- Sprung rod that presses a plastic pad on a door while it is bored, then pushes the door off the bits.
- Datum: the pad's top face, z up, with the rod fully out.
- Pad: 33 mm high, with an M10 thread 21 mm deep.
- Brass guide: 16 mm bore, z 80 to 95. Its upper face must stop the rod from falling out.
- Above it, a tube of 26.5 mm bore with its roof at z 199.
- Spring in that tube: 25 mm outside, 21 mm inside, 112 mm free, about 1.3 N/mm. It should stand about 100 mm long with the rod out.
- Travel: 70 mm upward; force about 16 to 107 N.
- Wood dust; four strokes a minute.
- 1,200 a year.

The rod slides in brass with dust about, so I turn it from C45 and hard chrome it. Its body is 15.94 mm, which leaves 0.06 mm in the guide.

A head 25 mm across and 4 mm thick does two jobs. Its underside, 95 mm above the pad, lands on the guide and stops the rod. Its top carries the spring, which then has 199 - 99 = 100 mm and pushes with 12 × 1.3 = 16 N. The head clears the tube by 0.75 mm all round. Because it is in one piece with the rod, nothing can work loose under the spring.

The lower end is an M10 stud 18 mm long. A 7.8 mm relief behind the thread lets the pad seat against the rod's shoulder. A centre hole in the stud takes the tailstock, since the piece is 117 mm long and slim.

CAD program (build123d, mm):

```python
"""Plunger."""

import math
from build123d import *

HOLD_TUBE_Z = 979
HOLD_THREAD_L = 12
HOLD_RELIEF = 3
PLUNGER_D = 16
PLUNGER_HEAD = 4
PLUNGER_THREAD, PLUNGER_STUD_L, PLUNGER_NECK = 10, 18, 7.8
SPRING_Z = HOLD_TUBE_Z + HOLD_THREAD_L + PLUNGER_HEAD
SPRING_D = 25
PAD_H = 33
PAD_Z = 863
CENTRE_D = 4
EDGE = 0.5  # chamfer on turned ends
UP = (0, 0, 1)
FRONT = (1, 0, 0)
FAR = (0, 1, 0)
STANDING = (Align.CENTER, Align.CENTER, Align.MIN)


def toward(point, way, across=None):
    """The place at a point whose z axis is way and whose x axis is across."""
    return Plane(origin=point, z_dir=way, x_dir=across or (FAR if way[0] else FRONT)).location


def centre_hole(way, z, d=CENTRE_D):
    """The 60 degree seat for the tailstock."""
    with Locations(toward((0, 0, z), way)):
        Cone(d / 2, 0, d * math.sqrt(3) / 2, align=STANDING, mode=Mode.SUBTRACT)


def turn(*profile, mode=Mode.ADD):
    """Revolves a closed profile of (diameter, height) about z."""
    with BuildSketch(Plane.XZ, mode=Mode.PRIVATE) as half:
        Polygon(*[(d / 2, z) for d, z in profile], align=None)
    revolve(half.sketch.faces(), Axis.Z, mode=mode)


top, d = SPRING_Z - PAD_Z - PAD_H, PLUNGER_D - 0.06
with BuildPart() as plunger:
    turn((0, -PLUNGER_STUD_L), (PLUNGER_THREAD - 2, -PLUNGER_STUD_L), (PLUNGER_THREAD, 1 - PLUNGER_STUD_L), (PLUNGER_THREAD, -HOLD_RELIEF),
         (PLUNGER_NECK, -HOLD_RELIEF), (PLUNGER_NECK, 0), (d - 2 * EDGE, 0), (d, EDGE),
         (d, top - PLUNGER_HEAD), (SPRING_D, top - PLUNGER_HEAD), (SPRING_D, top - EDGE), (SPRING_D - 2 * EDGE, top), (0, top))
    centre_hole(UP, -PLUNGER_STUD_L)

result = plunger.part
```
